Sixty times a year, a servo of 23.5 by 17 by 8 mm in a drone's wing or tail has to be closed in and held from outside by a cover in a recess of 28.5 by 34.5 mm, about 1 mm deep, with four pilot holes for 1.7 mm screws, 22 mm apart along the short side and 28 mm along the long one. The servo is bonded flat to the cover's inner face, and its arm, 4 mm wide and 1.5 mm thick, comes out through it and swings up to 25° each way along the short side, about an axis 4 mm behind that face. The arm's middle is 5.75 mm from the recess's centre along the short side and 8.5 mm along the long one, and at stall the servo pushes with 22.5 N along the short side, 12 mm from the arm's axis, in the open air.

The cover has to lie flush and still hold the servo. Sheet of 0.8 mm fits the 1 mm recess with a little left for paint. I use 6061-T6, laser-cut, tumbled and painted, since a flat plate needs nothing more.

It measures 28 by 34 mm, which leaves 0.25 mm all round. The flat inner face gives the servo a full seat. Four 2 mm holes, 3 mm from the edges, share the 22.5 N. An even quarter is 5.6 N, but the push passes 8.5 mm beside the screws' centre, and that twist of 191 N mm brings the two nearest the arm to about 8 N sideways. The push also acts 12 - 4 = 8 mm outside the inner face, which pulls on two screws with 22.5 × 8 / 22 / 2 = 4 N each. Both are small for a 1.7 mm screw.

The arm sets the slot. At the outer face, 4.8 mm from its axis, a swing of 25° and half its width need 4.8 × tan 25° + 2 / cos 25° = 4.4 mm to each side. The slot is 13 mm long, so about 2 mm stays free at each end. It is 4 mm wide.

CAD program (CadQuery, mm):

```python
"""Servo cover."""

import cadquery as cq

SERVO_X = 30
COVER, COVER_AT, COVER_SCREW_EDGE, COVER_SLOT = (28, 34, 0.8), (24.25, 8.5), 3, (13, 4)
CLEAR = {1.7: 2, 2: 2.2, 2.5: 2.8, 3: 3.4, 4: 4.5}

thickness = COVER[2]

result = (
    cq.Workplane("XY")
    .box(*COVER)
    .edges("|Z")
    .fillet(1)
    .cut(
        cq.Workplane("XY")
        .center(SERVO_X - COVER_AT[0], -COVER_AT[1])
        .slot2D(*COVER_SLOT)
        .extrude(thickness, both=True)
    )
    .cut(
        cq.Workplane("XY")
        .rarray(COVER[0] - 2 * COVER_SCREW_EDGE, COVER[1] - 2 * COVER_SCREW_EDGE, 2, 2)
        .circle(CLEAR[1.7] / 2)
        .extrude(thickness, both=True)
    )
)
```
